We need the spring that keeps a car's accessory belt tight. It sits round a fixed hub and turns a swinging arm.

Datum: the pivot axis, z forward, angles anticlockwise from the front. The rear end bears on a fixed butt at 205°, on a floor at z = -39.5. The front end bears on a moving butt at 115°, under a roof at z = 8.9, and must push it anticlockwise. Both butts are flat, radial faces centred on a radius of 17.7 mm, and can only be pushed on. The seats will be cut to follow your coil. Each will have a brace that backs the coil from outside, a quarter turn along the wire from its butt: at 295° at the rear and at 25° at the front.

The hub's radius is 12.7 mm at the floor. The cup's inner radius is 21.0 mm at the floor and 22 mm at the front.

Torque: at least 10 N m in the position given, and at most 24 N m once the arm has swung the front butt 42° clockwise. It shakes constantly, from -40 to +120 °C. 200,000 a year.

The butts can only be pushed on, so the coil rises anticlockwise from rear to front and the load unwinds it. Both ends are cut off square, with no legs to bend or break.

The height is tight, which favours square wire: 5 mm, with 0.5 mm rounded edges. The butts' angles call for three quarters of a turn over a whole number. I take 7.75 turns at a pitch of 5.6 mm, which fills the 48.4 mm between the seats and leaves 0.6 mm between coils. That is the shape when fitted, and the model shows it so. Coiled to that shape, the spring would give no torque in the position given. It must be coiled with 55° more: 7.90 turns at a mean radius of 17.36 mm and a pitch of 5.49 mm.

Each butt and its brace load the wire with a pure couple, so the coil bends evenly between the braces. The rate is 0.212 N m a degree. Fitted with 55° of wind, the spring gives 11.7 N m, and 20.6 N m after the swing. The stress is then 20,600 / 20.3 = 1,010 MPa, or about 1,120 MPa at the inner face. The quarter turn between each butt and its brace bends less, which can make the spring up to 5% stiffer: 21.7 N m after the swing, still under 24, and 1,180 MPa. The radius grows by 0.27 mm. The braces hold the coil on their side, so on the other it moves out by about 0.6 mm, within the 0.8 mm that the cup leaves at the floor.

It is spring steel, coiled cold and zinc coated. Without peening, its fatigue life has to be proved by test.

The model, in CadQuery:

```python
"""Torsion spring, in its fitted shape. z is as in the brief, but the rear end is drawn on +x, at 0°: turn it by 205° to place it."""

import cadquery as cq

FLOOR_Z = -39.5
WIRE = 5
WIRE_EDGE = 0.5
COIL_R = 17.7
COIL_PITCH = 5.6
TURNS = 7.75

helix = cq.Wire.makeHelix(
    COIL_PITCH, TURNS * COIL_PITCH, COIL_R, center=cq.Vector(0, 0, FLOOR_Z + WIRE / 2)
)
section = cq.Sketch().rect(WIRE, WIRE).vertices().fillet(WIRE_EDGE).reset()

spring = (
    cq.Workplane("XZ", origin=(COIL_R, 0, FLOOR_Z + WIRE / 2))
    .placeSketch(section)
    .sweep(cq.Workplane(obj=helix), isFrenet=True)
)

result = spring
```
